Two are needed a year, one for each pod of a small mine robot. The pods rock on an axle, and each axle hub is screwed to a wall only 2.28 mm thick. This part backs the wall where the hub pulls on it.

Measured from the hub's centre:
- The hub's Ø50 spigot is 3 mm long and comes through the wall from the far side.
- Six M6 × 16 screws on Ø80, two of them on the horizontal axis, pass this part and the wall into blind threads 10.5 mm deep.
- Upright ribs face each other at x ±70.
- The floor lies 124 mm below and the deck 109 mm above.
- The hub brings a bending moment of 175 N m about the horizontal axis.
- The whole wall measures about 0.1 m², and the robot is short of mass to spare.

At 175 N m the most loaded screws, 34.6 mm above or below the axis, pull with 175 × 0.0346 / (3 × 0.04²) = 1.3 kN. Under its head this plate brings the metal from 2.28 to 7.04 mm. Thickening the whole wall by 4.76 mm would add about 1.3 kg; a local plate adds under 0.3 kg.

I cut it from 4.76 mm 5052-H32, which can be welded to the wall. It is 139.8 mm wide, so it fills the space between the ribs with 0.1 mm a side for welding, and 160 mm high, with 5 mm corners.

With the wall, the screws pass 7.04 mm. That leaves 9 mm of thread in the hub, and the tips stay clear of the bottom. The centre hole is Ø50.3, because the spigot stands 0.7 mm into this plate. The screw holes are Ø6.6.

The part in CadQuery (millimetres):

```python
"""Wall doubler."""

import cadquery as cq

HEAVY = 4.76
CLEAR = {3: 3.4, 4: 4.5, 5: 5.5, 6: 6.6, 8: 9, 10: 11}  # clearance holes, ISO 273
WELD_GAP = 0.1
DOUBLER_T = HEAVY
RIB_X = 70
DOUBLER_H = 160  # between the ribs, behind the rocker hub
ROCKER_SPIGOT = 50
ROCKER_PCD = 80
ROCKER_SCREWS = 6


def hub_seat(height):
    return (
        cq.Workplane("XY")
        .circle(ROCKER_SPIGOT / 2 + 0.15)
        .polarArray(ROCKER_PCD / 2, 0, 360, ROCKER_SCREWS)
        .circle(CLEAR[6] / 2)
        .extrude(height)
    )


result = (
    cq.Workplane("XY")
    .box(2 * (RIB_X - WELD_GAP), DOUBLER_H, DOUBLER_T, centered=(True, True, False))
    .edges("|Z")
    .fillet(5)
    .cut(hub_seat(DOUBLER_T))
)
```
